The lower rear corner of a sensor body brings in the cable, and the installer chooses rearward or downward by taking it out and turning it half round.

Datum: mid-width, foot of the front; (y back, z up). The body is 30 wide, its rear at y 67. The corner's joint runs (44,0), (45.2,8.2), (58.8,21.8), (67,23). Through (52,15), square to the 45° face, goes a 19 mm socket, 6 long, its mouth flared at 48° to the axis from 0.9 deep to 21 across at the face, and on past the kinks. Behind it a 1.5 mm clip with a 15.2 slot retains the head. Seal it with a 15.5 x 2 O-ring.

An M5 bolt with ISO 4032 nut crosses at (61,6). The cable, 7 to 10 mm, enters level at z 15.5 through an M16 x 1.5 screw, which presses a 1 mm washer on a rubber seal 14 across and 6 long. It may pull with 50 N. IP65, -25 to +55 °C. 30,000 a year.

The outline is symmetrical about the 45° axis, so the head fits flush after half a turn, and the joint's kinks stop it twisting. The bolt lies on that axis and keeps its place.

It is glass-filled PBT V0, injection moulded, with an unscrewing core for the thread. The spigot's 11 mm bore is drilled afterwards, which saves a slanted core.

The spigot is 18.8 mm. A 16 mm groove floor gives the O-ring 1.5 mm of room, 25% squeeze. Behind the socket come a 15 mm groove, 1.7 wide, for the clip and a 17.6 mm collar. A 50 N pull puts 35 N along the axis; the 15/11 ring under the clip sees 35 / 82 mm² = 0.4 MPa.

A 21 mm boss reaches y 80, with 8 mm of thread and the seal's seat behind it. The passage is 10.5 mm, for the 10 mm cable. Pockets from below and above keep the walls even.

CAD program (build123d, mm):

```python
"""Entry head."""

from math import radians, sqrt, tan
from build123d import *

WIDTH = 30
DEPTH = 67
HALF = WIDTH / 2
WALL, THIN = 2, 1.5
DRAFT, CORE_DRAFT = 1, 0.5
CORE_SLOPE = tan(radians(CORE_DRAFT))
PLAY = 0.2
SEAM = 0.1
FAR = 120  # cutters end outside the body
NUT_AF, BOLT_D = 8.4, 5.4  # draft leaves 8.2 across flats at the nut's seat
NUT_DEPTH = 13
BOLT_Z = 6
CORNER, KINK, SWIVEL = 23, 8.2, 15
HEAD_OUTLINE = [(DEPTH, 0), (DEPTH - CORNER, 0), (DEPTH - 2 * SWIVEL + KINK, KINK), (DEPTH - KINK, 2 * SWIVEL - KINK), (DEPTH, CORNER)]
ENTRY = Plane((0, DEPTH - SWIVEL, SWIVEL), x_dir=(1, 0, 0), z_dir=(0, -1, 1))
HEAD_FIXING = (DEPTH - BOLT_Z, BOLT_Z, 0, 90, 10)
HEAD_POCKET_Y, HEAD_POCKET = 51.2, (26.4, 8.4)
HEAD_PIT_AT, HEAD_PIT = (10, 62.3, 12.5), (6, 5.6)
SOCKET_D = 19
SOCKET_L = 6
SPIGOT_BORE = 11
SPIGOT_D = SOCKET_D - PLAY
ROOT_FROM, ROOT_TO, ROOT_ANGLE = -3.2, 0.9, 48  # a cone at the spigot's root keeps 1.5 of wall over the passage
RING_GROOVE_D = 16
RING_GROOVE = (2.3, 5)
CLIP_GROOVE_D, COLLAR_D, COLLAR_T = 15, 17.6, 1.4
CLIP_T = 1.5
SPIGOT_L = SOCKET_L + CLIP_T + PLAY + COLLAR_T
GLAND_Z, ENTRY_D, ENTRY_END = 15.5, 21, 80
GLAND_D = 16
PASSAGE_D, THREAD_DEPTH = 10.5, 8  # for cables of 7 to 10
ELBOW = ENTRY.offset((GLAND_Z - SWIVEL) * sqrt(2))
SEAL_D = 14
SEAL_Y = DEPTH + 1
LOW = (Align.CENTER, Align.CENTER, Align.MIN)
HIGH = (Align.CENTER, Align.CENTER, Align.MAX)


def rearward(y, z=0):
    """A sketch plane across the body that faces the rear."""
    return Plane((0, y, z), x_dir=(-1, 0, 0), z_dir=(0, 1, 0))


def outline(*points):
    """A polygon that faces up, whichever way its points run."""
    face = Face(Wire.make_polygon(points))
    return face if face.normal_at().Z > 0 else -face


def root_cone():
    """The cone between the entry head and its spigot."""
    r, length = SPIGOT_D / 2, ROOT_TO - ROOT_FROM
    return Solid.make_cone(r + length * tan(radians(ROOT_ANGLE)), r, length, ENTRY.offset(ROOT_FROM))


def corner(gap=0):
    """The entry head's share of the body. Its inner faces lean from the middle, for draft."""
    _, foot, low, high, top = HEAD_OUTLINE
    lean = HALF * 0.01
    with BuildPart() as wedge:
        with BuildSketch(Plane.YZ):
            add(outline((DEPTH, 0), (foot[0] - gap, 0), (low[0] - gap, low[1] - gap), (high[0] + gap, high[1] + gap), (DEPTH, top[1] + gap)))
        extrude(amount=Vector(HALF, lean, -lean).length, dir=(HALF, lean, -lean))
        mirror(about=Plane.YZ)
        Box(2 * WIDTH, 2 * DEPTH, FAR, align=LOW, mode=Mode.INTERSECT)
    return wedge.part


def fixing(y, z, slot, angle, depth=NUT_DEPTH):
    """A bolt hole or slot with a nut pocket on each side."""
    side = NUT_AF / sqrt(3)
    half = [(side / 2 + slot / 2, -NUT_AF / 2), (side + slot / 2, 0), (side / 2 + slot / 2, NUT_AF / 2)]
    with BuildPart() as cutter:
        with BuildSketch(Plane.YZ.offset(-HALF)):
            with Locations(Location((y, z), angle)):
                Polygon(*half, *[(-u, -v) for u, v in half], align=None)
        extrude(amount=depth, taper=CORE_DRAFT)
        mirror(about=Plane.YZ)
        with BuildSketch(Plane.YZ):
            with Locations(Location((y, z), angle)):
                SlotCenterToCenter(slot, BOLT_D) if slot else Circle(BOLT_D / 2)
        extrude(amount=HALF, both=True)
    return cutter.part


def passage():
    """The cable's level way through the entry head, round-nosed at the elbow."""
    r, elbow = PASSAGE_D / 2, ELBOW.origin.Y
    with BuildPart() as way:
        with BuildSketch(Plane.XY.offset(GLAND_Z)):
            with BuildLine():
                Polyline((0, elbow - r), (0, SEAL_Y), (r + (SEAL_Y - elbow) * CORE_SLOPE, SEAL_Y), (r, elbow))
                RadiusArc((r, elbow), (0, elbow - r), r)
            make_face()
        revolve(axis=Axis((0, 0, GLAND_Z), (0, 1, 0)))
    return way.part


drilled = True

steps = [(SPIGOT_D, ROOT_TO, RING_GROOVE[0]), (RING_GROOVE_D, *RING_GROOVE), (SPIGOT_D, RING_GROOVE[1], SOCKET_L),
         (CLIP_GROOVE_D, SOCKET_L, SPIGOT_L - COLLAR_T), (COLLAR_D, SPIGOT_L - COLLAR_T, SPIGOT_L)]
with BuildPart() as head:
    add(corner())
    with BuildSketch(rearward(DEPTH, GLAND_Z)):
        Circle(ENTRY_D / 2)
    extrude(amount=ENTRY_END - DEPTH, taper=CORE_DRAFT)
    # Spigot with grooves for the O-ring and the clip
    add(root_cone())
    for d, start, end in steps:
        with Locations(ENTRY.offset(start)):
            Cylinder(d / 2, end - start, align=LOW)
    # Gland thread, seal seat and the cable's passage
    with Locations(rearward(ENTRY_END, GLAND_Z)):
        Cylinder(GLAND_D / 2, THREAD_DEPTH, align=HIGH, mode=Mode.SUBTRACT)
        Cone((SEAL_D + SEAM) / 2, (SEAL_D + 4 * SEAM) / 2, ENTRY_END - SEAL_Y, align=HIGH, mode=Mode.SUBTRACT)
    add(passage(), mode=Mode.SUBTRACT)
    if drilled:  # the spigot's bore is cut after moulding, as the moulds have no slanted cores
        with Locations(ELBOW):
            Cylinder(SPIGOT_BORE / 2, SPIGOT_L, align=LOW, mode=Mode.SUBTRACT)
    add(fixing(*HEAD_FIXING), mode=Mode.SUBTRACT)
    # Pockets from below and from above keep the walls even
    with BuildPart(mode=Mode.SUBTRACT):
        with BuildSketch():
            with Locations((0, HEAD_POCKET_Y)):
                RectangleRounded(*HEAD_POCKET, 0.8)
        extrude(amount=CORNER, taper=DRAFT)
        with Locations(rearward(DEPTH, GLAND_Z)):
            Cylinder(PASSAGE_D / 2 + THIN, 2 * CORNER, mode=Mode.SUBTRACT)
        with BuildSketch(Plane.XY.offset(GLAND_Z)):
            Rectangle(PASSAGE_D + 2 * THIN, 2 * FAR)
        extrude(amount=SWIVEL, taper=-DRAFT, mode=Mode.SUBTRACT)
        split(bisect_by=ENTRY.offset(-WALL), keep=Keep.BOTTOM)
    with BuildSketch(Plane((0, *HEAD_PIT_AT[1:]))):
        with GridLocations(2 * HEAD_PIT_AT[0], 1, 2, 1):
            RectangleRounded(*HEAD_PIT, 0.8)
    extrude(amount=SWIVEL, taper=-DRAFT, mode=Mode.SUBTRACT)

result = head.part
```
